The front body of a 5:1 planetary gearbox carries the fixed ring teeth and bolts to a machine wall; 400 a year. Positions are in mm along the output axis from the wall face.

- Wall: 110 H7 bore; 115 square pad with four corner M8 bolts on a 130 circle, from behind.
- Ahead: 85 x 8 shaft seal from 4 to 12; taper bearing cup 80 x 15.5, back at 2, pushing 4,500 N forward, 7,800 N sideways.
- Behind: three unshifted 27-tooth planets, module 1.25, 20°, 28.8 off axis, from 26 to 48; 18-tooth sun.
- Rear joint at 61: 98 g6 spigot reaching in 6, its screw heads 10; 102 face O-ring; four M6 screws reaching 12, at ±48.8 across and ±30.5 along the motor axis.
- In a stop, 368 Nm on the ring teeth, either way.
- Coolant splash. The shop cannot finish hardened flanks or cut helical internal teeth.

Ring, wall flange and front bearing seat are one piece, so torque passes from the teeth to the wall bolts without a joint. It is 42CrMo4, turned, milled, shaped, nitrided and ground. Nitriding needs no quench, so the flanks can stay as cut.

A 5:1 ratio with an 18-tooth sun takes 4 x 18 = 72 teeth, cut straight. Shifting them outward by 0.585 modules suits the planets' 28.8 mm radius and puts the roots at 94.6 mm, 10 mm inside the flats. The 80 mm cup bore blocks the tool's way out, so it runs into a room 11 mm long and 96.5 mm wide. The cup's 2 mm shoulder sees 4,500 / (π x 80 x 2) = 9 MPa in shear.

The rear recess is 12 mm deep and keeps the screw heads 2 mm from the teeth. Corner reliefs start 38.5 mm from the axis, which leaves 0.5 mm beside the 13 mm bolt heads.

The part in CadQuery (millimetres):

```python
"""Ring housing."""

import cadquery as cq
from math import acos, cos, pi, radians, sin, tan

PRESS = 0.02
SLIP = 0.02
EDGE = 0.5
THREADS = {4: (0.7, 3.3, 4.5, 7), 6: (1, 5, 6.6, 10), 8: (1.25, 6.8, 9, 13), 12: (1.75, 10.2, 13.5, 18), 14: (1.5, 12.5, 15.5, 21)}
TAP_LEAD = 3  # pitches of drilled hole under a thread
OUTPUT_RIM_LEAD = (0.4, 1.5)
FRONT_BEARING = (50, 80, 20, 20, 15.5)
OUTPUT_SEAL = (50, 85, 8)
SIDE, FLANGE_T, FLANGE_D = 115, 10, 154
PILOT_D, PILOT_H, BOLT_CIRCLE, BOLT_HOLE = 110 - SLIP, 12, 130, 9  # pilot g6
BODY_D, RELIEF_AT, RELIEF_R = 131, 38.5, 8.5
JOINT = -61
MODULE = 1.25
SUN_TEETH = 18
PLANET_TEETH = 27
RING_TEETH = SUN_TEETH + 2 * PLANET_TEETH
ORBIT = 28.8  # wider than standard: the profiles of sun and ring are shifted outward to suit, which eases the sun's flanks
PRESSURE_ANGLE = radians(20)
BACKLASH = 0.05
PLANET_W = 22
FRONT_BEARING_AT = -18
FRONT_CUP_AT = FRONT_BEARING_AT + FRONT_BEARING[2]
GEARS_AT = -37
TEETH_BACK, TEETH_FRONT = GEARS_AT - PLANET_W / 2 - 1, GEARS_AT + PLANET_W / 2 + 1
RING_BORE, CHIP_ROOM_D, CHIP_ROOM_END, WEB_D, RECESS_D = 89, 96.5, -14, 73, 98
TIE_R = 57.5
TIE_ANGLE = radians(32)
TIE_SCREW = (6, 50)
TIES = [(a * TIE_R * cos(TIE_ANGLE), b * TIE_R * sin(TIE_ANGLE)) for a in (-1, 1) for b in (-1, 1)]  # across and along the motor axis, here y and x
M6_DEPTH = 16


def outside(start, *steps):
    """The contour of a stepped outside, downward from z = start; each step is (diameter, the z where it ends, its lead-in if any)."""
    return stepped(start, steps, 1)


def inside(start, *steps):
    """The same for a stepped bore."""
    return stepped(start, steps, -1)


def stepped(start, steps, side):
    """Points as (diameter, z), with a chamfer on the ends and on each standing corner that has room for one."""
    points = []
    for k, (d, end, *lead) in enumerate(steps):
        room = lambda n: EDGE * (n in (-1, len(steps)) or side * (d - steps[n][0]) > 3 and start - end > 2)
        (wide, long), foot = lead[0] if lead else [room(k - 1)] * 2, room(k + 1)
        points += [(d - 2 * side * wide, start)] * bool(wide) + [(d, start - long), (d, end + foot)] + [(d - 2 * side * foot, end)] * bool(foot)
        start = end
    return points


def inv(angle):
    return tan(angle) - angle


WORKING_ANGLE = acos(MODULE * (SUN_TEETH + PLANET_TEETH) / 2 * cos(PRESSURE_ANGLE) / ORBIT)
SHIFT = (SUN_TEETH + PLANET_TEETH) * (inv(WORKING_ANGLE) - inv(PRESSURE_ANGLE)) / (2 * tan(PRESSURE_ANGLE))
RING_OUT = outside(PILOT_H, (PILOT_D, 0), (FLANGE_D, -FLANGE_T), (BODY_D, JOINT))
RING_IN = inside(PILOT_H, (OUTPUT_SEAL[1], PILOT_H - OUTPUT_SEAL[2], OUTPUT_RIM_LEAD), (WEB_D, FRONT_CUP_AT),
                 (FRONT_BEARING[1] - PRESS, CHIP_ROOM_END), (CHIP_ROOM_D, TEETH_FRONT), (RING_BORE, TEETH_BACK), (RECESS_D, JOINT))


def polar(r, angle):
    return r * cos(angle), r * sin(angle)


def circle_of(d, count=4, start=0):
    return [polar(d / 2, radians(start + 360 * k / count)) for k in range(count)]


def turned(out, bore):
    profile = [(d / 2, z) for d, z in bore + out[::-1]]
    return cq.Workplane("XZ").polyline(profile).close().revolve(360, (0, 0, 0), (0, 1, 0))


def flank(teeth, r, thicker, shift):
    """Half the angle that an involute tooth spans at radius r."""
    pitch_r, thickness = MODULE * teeth / 2, MODULE * (pi / 2 + 2 * shift * tan(PRESSURE_ANGLE)) + thicker
    return thickness / (2 * pitch_r) + inv(PRESSURE_ANGLE) - inv(acos(min(1, pitch_r * cos(PRESSURE_ANGLE) / r)))


def ring_flanks(points=3):
    """Points on each flank of the ring, in order round the bore; a gap lies on +x."""
    low, high = RING_BORE / 2 - 0.1, MODULE * (RING_TEETH / 2 + SHIFT + 1.25)
    radii = [low + (high - low) * k / (points - 1) for k in range(points)]
    return [[polar(r, 2 * pi * k / RING_TEETH - way * flank(RING_TEETH, r, BACKLASH / 2, SHIFT)) for r in radii[::way]]
            for k in range(RING_TEETH) for way in (1, -1)]


housing = turned(RING_OUT, RING_IN).intersect(cq.Workplane("XY").box(SIDE, SIDE, 2 * FLANGE_D))

reliefs = (
    cq.Workplane("XY", origin=(0, 0, JOINT))
    .rarray(2 * RELIEF_AT + SIDE, 2 * RELIEF_AT + SIDE, 2, 2)
    .rect(SIDE, SIDE)
    .extrude(-FLANGE_T - JOINT)
    .edges("|Z")
    .fillet(RELIEF_R)
)
housing = housing.cut(reliefs)

flanks = ring_flanks()
gaps = cq.Workplane("XY", origin=(0, 0, TEETH_BACK)).moveTo(*flanks[0][0]).threePointArc(*flanks[0][1:])
for start, middle, end in flanks[1:]:
    gaps = gaps.lineTo(*start).threePointArc(middle, end)
housing = housing.cut(gaps.close().extrude(TEETH_FRONT - TEETH_BACK))

bolt_holes = cq.Workplane("XY").pushPoints(circle_of(BOLT_CIRCLE, start=45)).circle(BOLT_HOLE / 2).extrude(-FLANGE_T)
housing = housing.cut(bolt_holes)

pitch, drill = THREADS[TIE_SCREW[0]][:2]
for d, deep in ((TIE_SCREW[0], M6_DEPTH), (drill, M6_DEPTH + TAP_LEAD * pitch)):
    tie_holes = (
        cq.Workplane("XY", origin=(0, 0, JOINT))
        .pushPoints([(z, y) for y, z in TIES])
        .circle(d / 2)
        .extrude(deep)
    )
    housing = housing.cut(tie_holes)

result = housing
```
